A sprung drive wheel under a rolling patient frame needs an arm between its upright guide block and its fork; 40 are needed a year. The datum is the centre of the block's front face, with x forward and z up: the block has four M5 threads, 32 mm apart across and 36 mm in height, and the fork's flat top lies at z = 45 mm with four 6.6 mm holes at x = 128 and 162 mm, 14 mm either side of centre. A spring seat with an M6 thread stands on the arm at x = 55 mm and a rubber buffer lands on it at x = 95 mm, while the tyre meets the floor at x = 145 mm, z = -102 mm, with at worst 540 N upward and 186 N forward. The block slides between two flanges of its post, 48 mm apart, which reach 12 mm past its front face, so the arm must pass between them there.

The arm has to turn a corner, from an upright block face to a flat fork top, and the corner carries the moment. One 8 mm S355 plate, laser-cut and bent once, avoids a weld there. The inside radius of 18 mm is over twice the thickness, so the plate bends without cracking.

The width of 44 mm leaves 33 mm of metal in line with the upper pair of block holes. Ignoring the spring's relief, the stress there is (540 × 141 + 186 × 120) / 352 = 280 MPa, against a yield of 355.

The upright leg is 81 mm long and covers all four block threads. The flat leg reaches 173 mm, past the fork's front holes. Its four fork holes are tapped M6 through the full 8 mm, so the fork is screwed on from below without nuts. A plain 6.6 mm hole takes the spring seat's screw.

The model, in build123d:

```python
"""Wheel arm. Its origin is the outer corner of the bend."""

from build123d import *

UP, DOWN, FORE, AFT, LEFT, RIGHT = (Vector(*v) for v in ((0, 0, 1), (0, 0, -1), (1, 0, 0), (-1, 0, 0), (0, 1, 0), (0, -1, 0)))
BOTH = (-1, 1)
CLEAR = {3: 3.4, 4: 4.5, 5: 5.5, 6: 6.6, 8: 9, 10: 10.5, 12: 13}
wheel_x = 305
post_x = 126
post_t = 4
post_block_z = 102
fork_long = 56
fork_top = 147
fork_screws = (17, 14)
wheel_arm_t, wheel_arm_r = 8, 18
wheel_arm_top = fork_top + wheel_arm_t
wheel_spring_x = 215
block_width = 44
block_high = 30
block_holes = [(a * 16, b * 18) for a in BOTH for b in BOTH]


def rods(d, points, way, length, mode=Mode.ADD):
    with Locations(*[Plane(origin=p, z_dir=way) for p in points]):
        Cylinder(d / 2, length, align=(Align.CENTER, Align.CENTER, Align.MIN), mode=mode)


def holes(d, points, way, depth):
    rods(d, points, way, depth, Mode.SUBTRACT)


def outline(corners, plane=Plane.XY):
    """A sketch through (a, b) corners; (a, b, r) is a rounded one."""
    with BuildSketch(plane) as sketch:
        with BuildLine():
            Polyline(*[c[:2] for c in corners], close=True)
        make_face()
        for a, b, r in (c for c in corners if len(c) == 3):
            fillet(sketch.vertices().sort_by_distance((a, b, 0))[0], r)
    return sketch.sketch


def angle(long, high, t, r, plane=Plane.XY):
    """The section of a bent L with its outer corner at the origin and legs to a = long and b = high."""
    a, b = t * long / abs(long), t * high / abs(high)
    return outline([(long, 0), (0, 0, r + t), (0, high), (a, high), (a, b, r), (long, b)], plane)


wheel_arm_x = post_x + post_t + block_high
fork_holes = [(a * fork_screws[0], b * fork_screws[1]) for a in BOTH for b in BOTH]

with BuildPart() as part:
    extrude(angle(wheel_x + fork_long / 2 - wheel_arm_x, post_block_z - 28 - wheel_arm_top, wheel_arm_t, wheel_arm_r, Plane.XZ), block_width / 2, both=True)
    holes(CLEAR[5], [(0, y, post_block_z + z - wheel_arm_top) for y, z in block_holes], FORE, wheel_arm_t)
    holes(CLEAR[6], [(wheel_spring_x - wheel_arm_x, 0, 0)], DOWN, wheel_arm_t)
    holes(6, [(wheel_x + x - wheel_arm_x, y, 0) for x, y in fork_holes], DOWN, wheel_arm_t)

result = part.part
```
